The cable of a microscope focus mount plugs into the column's left side. Design the housing for that connector. Datum: the connector's centre, on the column's outer wall.

The connector is a 15-way D type: flange 30.8 x 12.5 x 0.8 mm, long side horizontal, with a body 19.3 x 10.7 behind it and solder tails 8 mm deep. Two posts with M3 studs, 25 mm apart, hold it; the studs reach 4.2 mm behind the flange.

The wall has a wire opening 22 wide and 14 high, its centre 1 mm to the rear, and two M3 threads, 7 mm deep, 11.5 above and below the datum. The tails mustn't touch the wall.

Room: 23 mm down to the base, 19 up to a second connector, 35 forward and 23 to the rear. It must stand the pull of a cable and look tidy. 120 a year.

The solder tails set the depth. With the flange sunk 2 mm into the face and tails 8 mm long, a 13 mm box leaves 3 mm to the wall.

I mill it from 6061-T6. A moulded box would need a tool that 120 a year can't repay. The hollow side comes first: a pocket 32 x 14 mm, 7 mm deep, for tails and wires. The outer side then gets the flange's recess and a 20.2 x 11.6 mm cut-out for the body.

That leaves a 4 mm web between recess and pocket, and the posts' M3 studs thread into it. Plugging and pulling loads go straight into this web.

Two M3 screws hold the box above and below the connector. Their heads sit in counterbores 7 mm deep, so the face stays clean. The outline is 48 x 33 mm with 3 mm corners and rounded outer edges.

The part in CadQuery (millimetres):

```python
"""Connector box."""

import cadquery as cq

CLEARANCE = {2: 2.4, 3: 3.4, 4: 4.5, 5: 5.5, 6: 6.6}
COUNTERBORE = {2: 4.2, 3: 6.2, 4: 8, 5: 10}
BOX_T, BOX_YS, BOX_ZS, BOX_R, BOX_EDGE_R = 13, (-22, 26), (7, 40), 3, 2
PLUG_Y = 6
PLUG_FLANGE = (30.8, 12.5, 0.8)
PLUG_POSTS = 25
PLUG_RECESS = 2
PLUG_CUTOUT = (20.2, 11.6)
BOX_POCKET = (32, 14)
BOX_POCKET_DEPTH = 7
BOX_POCKET_R = 3.5
BOX_SCREWS = 23
BOX_CBORE = 7


def rounded_block(x, w, h, depth, r, y=0):
    """Block with rounded corners, w along y and h along z, going right from x."""
    return (
        cq.Workplane("YZ", origin=(x, y, 0))
        .rect(w, h)
        .extrude(depth)
        .edges("|X")
        .fillet(r)
    )


BOX_HOLLOW = rounded_block(-BOX_POCKET_DEPTH, *BOX_POCKET, BOX_POCKET_DEPTH, BOX_POCKET_R)
PLUG_SEAT = rounded_block(-BOX_T, PLUG_FLANGE[0] + 2, PLUG_FLANGE[1] + 2, PLUG_RECESS, 2.5)
PLUG_HOLE = rounded_block(-BOX_T, *PLUG_CUTOUT, BOX_T, 2.5)
BOX_HOLES = [(0, -BOX_SCREWS / 2), (0, BOX_SCREWS / 2)]
POST_TAPS = [(-PLUG_POSTS / 2, 0), (PLUG_POSTS / 2, 0)]

# Left face of the box, looking out
LEFT = cq.Plane(origin=(-BOX_T, 0, 0), xDir=(0, 1, 0), normal=(-1, 0, 0))

box = (
    rounded_block(
        -BOX_T,
        BOX_YS[1] - BOX_YS[0],
        BOX_ZS[1] - BOX_ZS[0],
        BOX_T,
        BOX_R,
        y=sum(BOX_YS) / 2 - PLUG_Y,
    )
    .faces("<X")
    .edges()
    .fillet(BOX_EDGE_R)
    .cut(BOX_HOLLOW)
    .cut(PLUG_SEAT)
    .cut(PLUG_HOLE)
)

box = box.copyWorkplane(cq.Workplane(LEFT)).pushPoints(POST_TAPS).hole(3)
box = (
    box.copyWorkplane(cq.Workplane(LEFT))
    .pushPoints(BOX_HOLES)
    .cboreHole(CLEARANCE[3], COUNTERBORE[3], BOX_CBORE)
)

result = box
```
